A servo motor on a palletizing robot needs its rear end closed against dust and splashed oil. Behind the opening sit a brake and an angle sensor, which service staff must be able to reach.

- The housing's end is a ring, 138 outside and 120 inside
- It has four M4 threads, 12 deep, on a 129 mm circle
- A screw head turns with the shaft on the axis, 5.8 mm inside the end face; nothing may touch it
- The joint is closed with flange sealant
- No load but knocks from outside
- Yearly need: 2,400

The lid is a plain round part, so it is turned from 6061 bar and drilled; a casting would still need its spigot and face turned.

A spigot of 119.9 × 3 mm centres it in the 120 bore. That leaves 5.8 − 3 = 2.8 mm to the turning screw head. The rim is 138 across, flush with the housing's end, and 6 mm thick under the four screws. Inside the screw circle the lid rises to 10 mm with a sloping edge. The slope starts at 116 mm diameter, which leaves 3 mm beside each 7 mm screw head.

It stays solid. Hollowing it would save part of some 440 g and add a turning operation, and a thick disc takes knocks well.

The model, in FreeCAD:

```python
"""Main motor lid."""

import math
import FreeCAD as App
import Part
from FreeCAD import Vector

CLEAR = {3: 3.4, 4: 4.5, 5: 5.5, 6: 6.6, 8: 9, 10: 11, 12: 13.5, 16: 17.5, 20: 22, 24: 28}
UP = Vector(0, 0, 1)


def polar(radius, angle, centre=(0, 0)):
    return centre[0] + radius * math.cos(math.radians(angle)), centre[1] + radius * math.sin(math.radians(angle))


def circle_of(count, pitch_circle, start=0, centre=(0, 0)):
    return [polar(pitch_circle / 2, start + 360 * k / count, centre) for k in range(count)]


def spun(profile):
    """The solid about z of a half section, given as points in the XZ plane."""
    face = Part.Face(Part.makePolygon(profile + profile[:1]))
    return face.revolve(Vector(0, 0, 0), UP, 360)


def chamfered(*corners):
    """A half section (diameter, z) in which a third size chamfers that corner."""
    points, profile = [Vector(c[0] / 2, 0, c[1]) for c in corners], []
    for k, (corner, p) in enumerate(zip(corners, points)):
        if len(corner) > 2:
            for q in (points[k - 1], points[(k + 1) % len(points)]):
                profile.append(p + (q - p).normalize() * corner[2])
        else:
            profile.append(p)
    return profile


# The main motor's lid sits on the housing's end at z = 262.
outside, inside, end = 140, 120, 262  # the brake housing's outside, inside and end
lid_screw = 4

LID = 10

lid_profile = chamfered(
    (0, end - 3),
    (inside - 0.1, end - 3, 0.5),
    (inside - 0.1, end),
    (outside - 2, end),
    (outside - 2, end + 6, 0.8),
    (inside - 4, end + 6),
    (inside - 12, end + LID),
    (0, end + LID),
)
lid = spun(lid_profile)

screw_holes = [
    Part.makeCylinder(CLEAR[lid_screw] / 2, 8, Vector(x, y, end - 1), UP)
    for x, y in circle_of(4, (outside + inside) / 2 - 1, 45)
]

result = lid.cut(screw_holes)
Part.show(result)
```
